A lead screw enters a sealed drive housing through a rubber lip seal. Its own cold-rolled surface is too soft and rough for the lip, so a separate running surface is needed.

Distances run from the screw's shoulder toward the housing.
- Screw journal: 10.01 mm; the shoulder is 14 mm across, with a 0.5 mm chamfer.
- Bearing 10 x 26 x 8: its inner ring begins at 7 mm and is about 15 mm across.
- Seal 15 x 24 x 5: lips at 2 and 5.5 mm.
- One M4 screw in the shaft's end clamps shoulder, this part and bearing together.
- About 71 rpm, both ways, with wet grit on the shoulder side.
- 36 a year.

The lip needs a hard, smooth track that doesn't rust, so I take 420 stainless, turned and reamed from bar, then hardened. The 15 mm outside is plunge-ground, which leaves no spiral marks to pump water past the lip.

The length is 7 mm, exactly the way from shoulder to bearing, so the end screw clamps it and it turns with the shaft without a key. The bore is 10.03 mm: 0.02 mm over the journal, so it slides on by hand yet runs true enough for a lip. Water could creep through that gap, under the sleeve and past the lip, and the clamped faces alone don't stop it. So the sleeve goes on with a ring of anaerobic sealant round the journal, kept clear of the bearing.

Both outer edges have 0.8 mm chamfers, which lead the seal on from either end. They leave plain track from 0.8 to 6.2 mm, so both lips run on it. The bore's edges are broken by only 0.3 mm, to keep the end faces wide for the clamp. The part is symmetrical and can't be fitted the wrong way round.

The part in CadQuery (millimetres):

```python
"""Seal sleeve."""

import cadquery as cq

BEARINGS = {"6000": (10, 26, 8)}  # all 2RS, clearance C3
SEAL_W = 5
THREAD_END = 150
BEARING_Y = 152
SCREW_SEAL = (15, 24, SEAL_W)

SEAL_SLEEVE_BORE, SEAL_SLEEVE_L = BEARINGS["6000"][0] + 0.03, BEARING_Y + SEAL_W - THREAD_END


def make_seal_sleeve():  # the lip's hard track, clamped between a lead screw's shoulder and its fixed bearing
    return (
        cq.Workplane("XY")
        .circle(SCREW_SEAL[0] / 2)
        .extrude(SEAL_SLEEVE_L)
        .faces("<Z or >Z")
        .edges()
        .chamfer(0.8)
        .cut(cq.Workplane("XY").circle(SEAL_SLEEVE_BORE / 2).extrude(SEAL_SLEEVE_L))
        .faces("<Z or >Z")
        .edges(cq.selectors.RadiusNthSelector(0))
        .chamfer(0.3)
    )


result = make_seal_sleeve()
```
